- Any one of three fuses must be able to trip the whole switch. This rod runs across all three poles and carries the turn to a lever outside the frame.
- Datum: the middle pole. Two 4 mm frame rails have their outer faces at -264 and +264 mm, with holes of 12.3 and 12.1 mm in which the rod turns 15°.
- Plastic cranks with a 12.05 mm bore sit at -210, 0 and +210 mm, each held by a 4 mm cross pin.
- The lever, with a 12.2 mm bore, sits at 270.5 to 274.5 mm.
- The rod is pushed through rails and cranks from the lever's end, with the lever already on it.
- A fuse applies about 2.3 N m (49 N x 47.6 mm). The striker has only 2 mm of travel to spare, and 1° of twist costs it 1.1 mm.
- Dry room. 2,000 a year.

Stiffness decides this rod, not strength, because any wind-up or bowing between a fuse and the lever uses up the striker's travel.

- **Diameter 12 mm:** the furthest crank is 480 mm from the lever. 2,330 N mm x 480 / (80,000 x 2,036 mm⁴) = 0.4°, which costs the striker less than 0.5 mm. An 8 mm rod would twist five times as far and lose about 2.2 mm, more than there is to spare. The rod also bows between the rails, most under the middle fuse: 49 N x (524 mm)³ / (48 x 210,000 x 1,018 mm⁴) = 0.7 mm. At the crank's 47.6 mm, 1° is 0.83 mm, so this costs the striker 0.7 x 1.1 / 0.83 = 0.9 mm. With 0.25 mm for twist, the middle fuse loses nearly 1.2 mm, the most of the three and still within the 2 mm.
- **One diameter throughout:** the rod has to slide through both rails and three cranks, so it has no shoulders. Bright S235 bar already has the surface to turn in the rails.
- **Grooves:** one just outside each rail takes a clip, which leaves 0.3 mm of play at each side.
- **Cross holes:** three of 4 mm, all in one direction, so that the cranks stand in line.
- **Lever end:** the rod is 542.5 mm long and ends flush with the lever, which is welded on before fitting.

CAD program (OpenSCAD, mm):

```openscad
// Trip rod.

$fn = 96;

POLE_PITCH = 210;
POLES = [-POLE_PITCH, 0, POLE_PITCH];
RAIL_T = 4;
INSIDE = 260;  // from the middle pole to a rail's inner face
OUTSIDE = INSIDE + RAIL_T;
TRIP_D = 12;
TRIP_T = 4;
TRIP_BAR_Y = 268;
CROSS_PIN_D = 4;
E_CLIP_D = 10;  // groove diameter of the DIN 6799 clip
E_CLIP_T = 1.2;
TRIP_LEVER_Y = TRIP_BAR_Y + TRIP_T + 0.5;

eps = 0.01;

// A round piece along z, both ends chamfered by lead.
module turned(d, start, end, lead = 0.5) {
    rotate_extrude()
        polygon([
            [0, start],
            [d / 2 - lead, start],
            [d / 2, start + lead],
            [d / 2, end - lead],
            [d / 2 - lead, end],
            [0, end]
        ]);
}

// The groove of a DIN 6799 clip in a pin of diameter d, from z = at upwards.
module groove(size, at, d) {
    translate([0, 0, at])
        rotate_extrude()
            translate([size / 2, 0])
                square([(d - size) / 2 + 1, E_CLIP_T + 0.05]);
}

module trip_rod() {
    clip = OUTSIDE + 0.3;
    difference() {
        turned(TRIP_D, -OUTSIDE - 4, TRIP_LEVER_Y + TRIP_T / 2);
        groove(E_CLIP_D, -clip - E_CLIP_T - 0.05, TRIP_D);
        groove(E_CLIP_D, clip, TRIP_D);
        for (z = POLES)
            translate([0, 0, z])
                rotate([90, 0, 0])
                    cylinder(d = CROSS_PIN_D, h = TRIP_D + 2 * eps, center = true);
    }
}

trip_rod();
```
